A lifting arm's link must press a plunger valve shortly before it lands on its buffer. Design the piece on the link that does the pressing.

Use the link's centreline as datum, at the point 210 mm from its pivot.
- Link: square steel tube, 60 mm, with 8 mm corner radii.
- Valve: its axis is 41 mm to the side of the centreline, square to the link in the lowest position. The plunger is 12 mm across with a rounded tip.
- When the link just touches the buffer, the free plunger's tip would stand 48 mm below the centreline. By then it must be pressed in by 5 mm.
- The plunger has 11 mm of travel left after that, for the buffer's squeeze.

Only the valve's spring pushes back. The arm lands many times a day; 24 pieces a year.

To press the plunger 5 mm, the tip must reach 48 + 5 = 53 mm below the centreline. That sets the length: the piece starts on the centreline and ends 23 mm under the tube, so it lies on the tube's side wall for 22 mm, down to where the corner begins, and is welded there.

It is a plain rectangle, laser-cut from 15 mm S235. The thickness does the sideways reach. Standing on the wall at 30 mm, the plate extends to 45 mm, so the plunger's crown at 41 mm is covered with 4 mm beyond its centre; no bent or stepped foot is needed.

It is 24 mm wide against a 12 mm plunger. During the last 5 mm of descent the link turns about 1.4°, which shifts the tip by 1.3 mm, so the spare 6 mm on each side mostly covers welding position. The corners have a 2 mm radius.

The model, in FreeCAD:

```python
"""Striker. Lies on the link's side wall, from its centreline down to the valve's plunger. Drawn flat: y = 0 is the height of the centreline, -y is down, z is the sideways reach."""

import FreeCAD as App
import Part
from FreeCAD import Vector

LEAD = 1  # half the corner radius
REST_H = 40
LIMIT_COLLAR = 6
PLUNGER_TRAVEL = 16
PLUNGER_PRESSED = 5
STRIKER_W = 24
STRIKER_T = 15
LINK_W = 60
STRIKER_L = LINK_W / 2 + REST_H - LIMIT_COLLAR - PLUNGER_TRAVEL + PLUNGER_PRESSED

striker = Part.makeBox(STRIKER_W, STRIKER_L, STRIKER_T, Vector(-STRIKER_W / 2, -STRIKER_L, 0))
upright = [e for e in striker.Edges if e.BoundBox.ZLength > STRIKER_T / 2]
striker = striker.makeFillet(2 * LEAD, upright)

result = striker
Part.show(result)
```
